A survey drone's tail boom plugs into its fuselage on two pins, and this cross-frame holds the front ends of the two sleeves that they slide in. Measured from the lower sleeve's axis on the centreline, the upper sleeve is 86 mm higher; both are 12 mm outside. The fuselage skin around the frame is a rounded oval inside, 123 mm wide, from 23 mm below that axis to 113 mm above. An equipment shelf 3 mm thick ends at the frame's front face with its underside 34 mm up, and needs support there. Two 4.5 mm power leads, a 3.5 mm signal lead and an aerial cable must pass between shelf and upper sleeve. A hard landing on the tail puts about 800 N on each sleeve, up or down. The frame stays dry inside the hull; 150 are needed a year.

The sleeves' load settles the thickness. On a 12 mm sleeve, 800 N gives 11 MPa of bearing pressure in 6 mm of birch plywood, and twice that in 3 mm. Plywood also bonds well to the skin all round its edge, and a laser cuts the outline and every opening in one pass.

The outline follows the skin with room for a glue line. The sleeve holes are 12.3 mm, so that adhesive fills the gap and the sleeves can be set true before it cures. About 16 mm of wood is left below the lower hole and 20 mm above the upper one.

The shelf enters by a 40 mm wide tenon. Its slot is about 1 mm higher than the tenon, as a pocket for glue. Above it a window of 84 × 24 mm passes the cables. Its corners have a radius of 11 mm, and it leaves nearly 12 mm of wood under the upper sleeve.

CAD program (build123d, mm):

```python
"""Avionics frame, drawn flat: x runs across the hull from its centreline, y up. The lower sleeve's axis is at y = 249."""

import math
from build123d import *

HULL_WALL = 1.2
BOND = 0.14
PLY, THICK_PLY = 3, 6
PLAY, FIT = 0.15, 0.3  # each side of a tenon or of a part in its window; on the diameter of a laser-cut or sintered hole
HULL = [(0, 5.5, 260.5, 271.5), (30, 29, 242, 300), (80, 56, 219, 335), (160, 85, 192, 372), (260, 106, 173, 402), (380, 117, 165, 421),
        (500, 119, 166, 428), (650, 115, 174, 423), (800, 105, 185, 408), (950, 90, 199, 391), (1100, 72, 215, 373), (1250, 57, 231, 357),
        (1450, 43, 245, 338), (1650, 38, 252, 331), (1880, 37, 256, 332)]
FULLNESS = 2.3
AVIONICS_FRAME_X = 1187
SHELF_Z = 283
SHELF_TENON = (20, 50)
TAIL_PINS_Z = (249, 335)
TAIL_PIN_D = 10
PIN_SLEEVE = (12, 10.05)


def patch(x, y, radius=0, mode=Mode.ADD):
    with Locations((sum(x) / 2, sum(y) / 2)):
        size = abs(x[1] - x[0]), abs(y[1] - y[0])
        RectangleRounded(*size, radius, mode=mode) if radius else Rectangle(*size, mode=mode)


def window(x, y, radius=0):
    patch(x, y, radius, Mode.SUBTRACT)


def mortise(x, y):
    window(*((min(span) - PLAY, max(span) + PLAY) for span in (x, y)))


def holes(diameter, places):
    with Locations(*places):
        Circle(diameter / 2, mode=Mode.SUBTRACT)


def about(middle, size):
    return middle - size / 2, middle + size / 2


def plate(sketch, thickness=PLY):
    """A flat piece, about its middle plane."""
    with BuildPart() as piece:
        extrude(Pos(0, 0, -thickness / 2) * sketch, amount=thickness, dir=(0, 0, 1))
    return piece.part


def sin(degrees):
    return math.sin(math.radians(degrees))


def cos(degrees):
    return math.cos(math.radians(degrees))


def along(rows, at):
    """The row at any place, on a smooth curve through the given rows."""
    def slope(j, i):
        spans = [(rows[m + 1][0] - rows[m][0], rows[m + 1][i] - rows[m][i]) for m in (j - 1, j) if 0 <= m < len(rows) - 1]
        (g, p), (h, q) = spans[0], spans[-1]
        return 0 if p == 0 or q == 0 else (p / g * h + q / h * g) / (g + h)

    k = max(0, min(len(rows) - 2, sum(row[0] <= at for row in rows) - 1))
    step = rows[k + 1][0] - rows[k][0]
    t = (at - rows[k][0]) / step
    return [(1 + 2 * t) * (1 - t) ** 2 * rows[k][i] + t * (1 - t) ** 2 * step * slope(k, i) + t * t * (3 - 2 * t) * rows[k + 1][i] + t * t * (t - 1) * step * slope(k + 1, i)
            for i in range(1, len(rows[0]))]


def hull_row(x):
    return [*along(HULL, x), FULLNESS]


def inset_row(row_at, x, depth, shift=False):
    """A section that lies so deep under the skin. Near a round tip it also shifts along x."""
    half, low, high, n = row_at(x)
    slopes = [(b - a) / 0.02 * sign for a, b, sign in zip(row_at(x - 0.01), row_at(x + 0.01), (1, -1, 1))]
    mean = sum(slopes) / 3
    lean = mean / math.hypot(1, mean) * shift
    less = [depth * (math.hypot(1, s) - s * lean) for s in slopes]
    return x + depth * lean, half - less[0], low + less[1], high - less[2], n


def rim_point(row, angle):
    """The point of a section at this angle from its widest line."""
    x, half, low, high, n = row
    c, s = cos(angle), sin(angle)
    n = FULLNESS if s > 0 else n
    r = (abs(c) ** n + abs(s) ** n) ** (-1 / n)
    return Vector(x, half * r * c, (low + high) / 2 + (high - low) / 2 * r * s)


def frame_outline(x, thickness=PLY, row_at=hull_row, wall=HULL_WALL):
    _, half, low, high, n = zip(*(inset_row(row_at, at, wall + BOND) for at in (x, x + thickness)))
    with BuildSketch() as outline:
        with BuildLine():
            Spline(*[tuple(rim_point((x, min(half), max(low), min(high), min(n)), a))[1:] for a in range(0, 360, 10)], periodic=True)
        make_face()
    return outline.sketch


def tail_pin_holes(diameter=TAIL_PIN_D):
    holes(diameter + FIT, [(0, z) for z in TAIL_PINS_Z])


with BuildSketch() as frame:
    add(frame_outline(AVIONICS_FRAME_X, THICK_PLY))
    tail_pin_holes(PIN_SLEEVE[0])
    mortise(about(0, 2 * SHELF_TENON[0]), (SHELF_Z, SHELF_Z + PLY + 1))  # with a glue pocket over the tenon
    window((-42, 42), (293, 317), 11)

result = plate(frame.sketch, THICK_PLY)
```
